Three bearing hubs in each robot, one at the crank's pivot and two at the wrist's, 1,200 a year in all, need a cover that shuts out hose water and holds the bearing's outer ring in place. The hub is 80 mm across with a 55 mm bore and six M4 threads on a 70 mm circle; measured inward from its face, a 0.5 mm shim of 45 x 54.8 mm lies on the outer ring with its top at 6 mm, and a 37 mm retaining washer turns with the shaft and reaches up to 1.5 mm below the face. The bearing can push outward with up to 2 kN.

One turned piece can both cover and clamp. A spigot 6 mm long reaches down to the shim, and a flat disc of 80 mm, flush with the hub, takes the screws. The shim's thickness then sets how hard the outer ring is held, so all caps can be made alike.

The spigot is 54.96 mm outside, to centre itself in the bore, and 48 inside. It presses on the outer ring only and stays 5.5 mm clear of the turning washer all round. The washer also has 1.5 mm of air under the disc.

Metal on metal doesn't keep out a hose, so the disc is set on the hub in anaerobic flange sealant, spread all round between the bore and the screws and round each screw. The spigot and the disc's underside stay free of paint for this.

At 2 kN each of the six screws carries 333 N, little for an M4. The disc is 4.5 mm thick, and its holes are 4.5 mm.

I turn it from 6061-T6 bar, which cuts fast, is light at the end of an arm and takes paint. A drilling jig places the holes. At this number a casting tool would save little on so plain a shape.

CAD program (build123d, mm):

```python
"""Hub cap."""

import math
from typing import NamedTuple
from build123d import *

X, Y, Z = Vector(1, 0, 0), Vector(0, 1, 0), Vector(0, 0, 1)
ORIGIN = Vector(0, 0, 0)
CUT = Mode.SUBTRACT
PLAY = 0.04              # comes off the diameter of every spigot
CLEAR = {3: 3.4, 4: 4.5, 5: 5.5, 6: 6.6, 8: 9, 10: 11}
POINT = 0.182            # length of a 140 degree drill point over its diameter


class Holes(NamedTuple):
    """A pattern of like holes: spots lie on the face, way points out of the metal."""
    name: str
    spots: list
    way: Vector
    d: float
    depth: float
    kind: str = "drill"   # drill, ream or tap
    through: bool = True
    bore: tuple = None    # counterbore or spot face: diameter, depth
    sink: float = 0       # countersink diameter
    pitch: float = 0
    above: float = 0      # metal that stands over the face before drilling

    @property
    def core(self):
        return round(self.d - self.pitch + 0.001, 1) if self.kind == "tap" else self.d

    @property
    def drilled(self):
        return self.depth + (0 if self.through else 2 * self.pitch + 2 * (self.kind == "ream"))


def ring(centre, way, circle, count, start=0):
    """Points on a pitch circle square to an axis; angles count from +x toward +y, or toward +z on a level axis."""
    up = Z if abs(way.Y) > 0.5 else Y
    return [Vector(centre) + (X * math.cos(a) + up * math.sin(a)) * (circle / 2)
            for a in (math.radians(start + 360 * k / count) for k in range(count))]


def facing(at, way):
    """The plane at a point whose normal is way."""
    return Plane(Vector(at), x_dir=Y if abs(way.X) > 0.9 else (X - way * way.X).normalized(), z_dir=way)


HUB_BEARING = (30, 55, 13)
HUB_D, HUB_CAP_T, HUB_CAP_CIRCLE, HUB_CAP_SPIGOT = 80, 4.5, 70, 6


def outline(corners, inset=0):
    """The closed wire through corners (x, y) or (x, y, radius), moved inward by inset."""
    points = [Vector(c[0], c[1]) for c in corners]
    turning = math.copysign(1, sum(a.cross(b).Z for a, b in zip(points, points[1:] + points[:1])))
    ends = []
    for k, corner in enumerate(corners):
        u, v = (points[k] - points[k - 1]).normalized(), (points[(k + 1) % len(points)] - points[k]).normalized()
        turn = math.atan2(u.cross(v).Z, u.dot(v))
        at = points[k] + Z.cross(u + v) * (turning * inset / (1 + u.dot(v)))
        radius = max(corner[2] - inset * turning * math.copysign(1, turn), 0.5) if len(corner) > 2 else 0
        run = radius * math.tan(abs(turn) / 2)
        ends.append((at - u * run, u, at + v * run))
    edges = []
    for (start, way, end), (following, *_) in zip(ends, ends[1:] + ends[:1]):
        if (end - start).length > 1e-6:
            edges.append(Edge.make_tangent_arc(start, way, end))
        if (following - end).length > 1e-6:
            edges.append(Edge.make_line(end, following))
    return Wire(edges)


def sketch(corners, plane=Plane.XY, inset=0):
    return Face(plane * outline(corners, inset))


def half_section(corners):
    """A section (radius, z) to revolve about Z."""
    return sketch(corners, Plane.XZ)


def spun(corners, at=ORIGIN, way=Z):
    """A solid of revolution (radius, height) about way."""
    return facing(at, way) * Solid.revolve(half_section(corners), 360, Axis.Z)


def drill(*patterns):
    """Cuts hole patterns from the piece that is being built."""
    tools = []
    for holes in patterns:
        top, r, core = holes.above + 1, holes.d / 2, holes.core / 2
        if holes.bore:
            mouth = [(holes.bore[0] / 2, top), (holes.bore[0] / 2, -holes.bore[1]), (r, -holes.bore[1])]
        else:
            mouth = [(holes.sink / 2, top), (holes.sink / 2, 0), (r, r - holes.sink / 2)] if holes.sink else [(r, top)]
        if holes.through:
            foot = [(r, -holes.depth - 0.5), (0, -holes.depth - 0.5)]
        else:
            foot = [(r, -holes.depth), (core, -holes.depth)] * (core < r)
            foot += [(core, -holes.drilled), (0, -holes.drilled - POINT * holes.core)]
        tools += [spun([(0, top), *mouth, *foot], spot, holes.way) for spot in holes.spots]
    if tools:
        add(tools, mode=CUT)


def broken(corners, size=0.5, at=None):
    """A turned section with its outer corners chamfered: all of them, or those listed."""
    points, out = [Vector(c) for c in corners], []
    turning = math.copysign(1, sum(a.cross(b).Z for a, b in zip(points, points[1:] + points[:1])))
    for k, p in enumerate(points):
        u, v = (p - points[k - 1]).normalized(), (points[(k + 1) % len(points)] - p).normalized()
        cut = p.X > 0 and u.cross(v).Z * turning > 0.99 and (at is None or k in at)
        out += [(round(q.X, 3), round(q.Y, 3)) for q in ((p - u * size, p + v * size) if cut else (p,))]
    return out


def turned(section, *patterns):
    """A piece that is one revolved section and some holes."""
    with BuildPart() as piece:
        revolve(half_section(section), Axis.Z)
        drill(*patterns)
    return piece.part


def cap_section(d, thick, spigot, bore_d, depth):
    """A bearing cap on z = 0, whose spigot presses on the outer ring."""
    return broken([(0, 0), (bore_d / 2, 0), (bore_d / 2, -depth), ((spigot - PLAY) / 2, -depth), ((spigot - PLAY) / 2, 0), (d / 2, 0),
                   (d / 2, thick), (0, thick)], at=(3, 6))


HUB_CAP_SECTION = cap_section(HUB_D, HUB_CAP_T, HUB_BEARING[1], 48, HUB_CAP_SPIGOT)
HUB_CAP_HOLES = Holes("screw holes", ring(Z * HUB_CAP_T, Z, HUB_CAP_CIRCLE, 6), Z, CLEAR[4], HUB_CAP_T)

result = turned(HUB_CAP_SECTION, HUB_CAP_HOLES)
```
